Each end of an 80 mm quartz tube is held and sealed by two silicone O-rings, 79 mm bore and 5 mm cord, and this part keeps them apart inside a 91 mm housing bore. Once the housing is screwed shut, a 45° cone at either end wedges its ring against the quartz and this part; extended to the quartz surface, the two cones would meet it 18.6 mm apart, and each cord should then be squeezed by about 20%. The part must not touch the glass once the tube is centred and clamped, it works in air at up to 200 °C, and 60 are needed a year.

The ring's height sets the squeeze, so it is worked out from the gland. Quartz, cone and a flat face enclose a triangle with two equal legs. A leg of 6.8 mm leaves room for a circle of 6.8 x (2 - √2) = 3.98 mm, which squeezes a 5 mm cord by 20%. Two such legs out of 18.6 mm leave 5 mm for the ring.

- **Faces:** flat and square to the axis, as each forms one side of its triangle.
- **Outside, 90.8 mm:** 0.1 mm of play all round lets the ring slide and settle between the two cords, yet keeps it centred.
- **Bore, 81 mm:** 0.5 mm off the centred quartz, and still 0.4 mm when the ring lies to one side of its housing.

It is turned and parted from 304 tube, then faced to height. Steel keeps that height at 200 °C, where most plastics would creep under the cords' steady push.

The model, in build123d:

```python
"""Spacer ring."""

import math
from build123d import *

SEAL_BORE = 81
SEAL_ROOM = 91
SEAL_PLAY = 0.2
SPACER_H = 5


def outline(points):
    """A face through corners (u, v) or (u, v, radius)."""
    face = Face(Wire.make_polygon([p[:2] for p in points]))
    for u, v, radius in (p for p in points if len(p) == 3):
        face = face.fillet_2d(radius, [min(face.vertices(), key=lambda c: math.hypot(c.X - u, c.Y - v))])
    return face


def turned(points, mode=Mode.ADD):
    """Revolves a profile of (r, z) about the z axis."""
    revolve(outline(points).moved(Plane.XZ.location), Axis.Z, mode=mode)


def ring(outer, inner, span, mode=Mode.ADD):
    turned([(inner / 2, span[0]), (outer / 2, span[0]), (outer / 2, span[1]), (inner / 2, span[1])], mode)


outer = SEAL_ROOM - SEAL_PLAY
inner = SEAL_BORE
length = SPACER_H

with BuildPart() as piece:
    ring(outer, inner, (0, length))

result = piece.part
```
